When the lifting door of our wash cabinet comes down, its bottom lip has to drop into a slot just 8 mm wide in front of the chamber's rails. If it hangs too far back it lands on the rail ends. Design a guide that steers it in. One stands outside each rail, 80 a year.

Take the rail's front end as zero, with x toward the back and heights from the rail's top. The lip is 2 mm sheet. Its rear face should run at x = -3.5, but may arrive as far back as x = 12.

The guide sits on the end of a steel arm that fills x = 3 to 28 and heights -32.5 to -7.5. A loaded basket's ring passes overhead and may sag to a height of 33.

The door's 680 N and 660 N of air force may all land on one guide. Hot detergent spray reaches everything here.

The lip needs a slope to slide down and then an upright face that keeps it off the rail. Both are edges of one flat plate, laser-cut from 6 mm stainless 304 and deburred so that it doesn't score the lip.

The slope starts at x = 13, height 30, and ends at x = -1, height 1. It therefore catches a lip whose rear face arrives at x = 12. The upright edge below stands 1 ahead of the rail, so a stray lip touches the guide first, while a true one passes with 2.5 to spare. The top at 30 stays 3 under the sagging ring.

The slope turns 1,340 N of downward force into 1,340 × 29 / 14 = 2.8 kN backward. At the arm's top edge, about 35 below the point where such a lip lands, that bends a section of 6 × 31² / 6 = 961 mm³ to 102 MPa.

The plate overlaps the arm's end by at least 2 all round, for the weld.

CAD program (CadQuery, mm):

```python
"""Lip guide. Leads the door's lip past the nose of a chamber rail, from as far as 12 behind it; the loaded basket's ring passes over it."""

import cadquery as cq

LIP_GUIDE_T = 6

guide = (
    cq.Workplane("XZ")
    .polyline([(-1, -35), (30, -35), (30, 30), (13, 30), (-1, 1)])
    .close()
    .extrude(LIP_GUIDE_T / 2, both=True)
)

result = guide
```
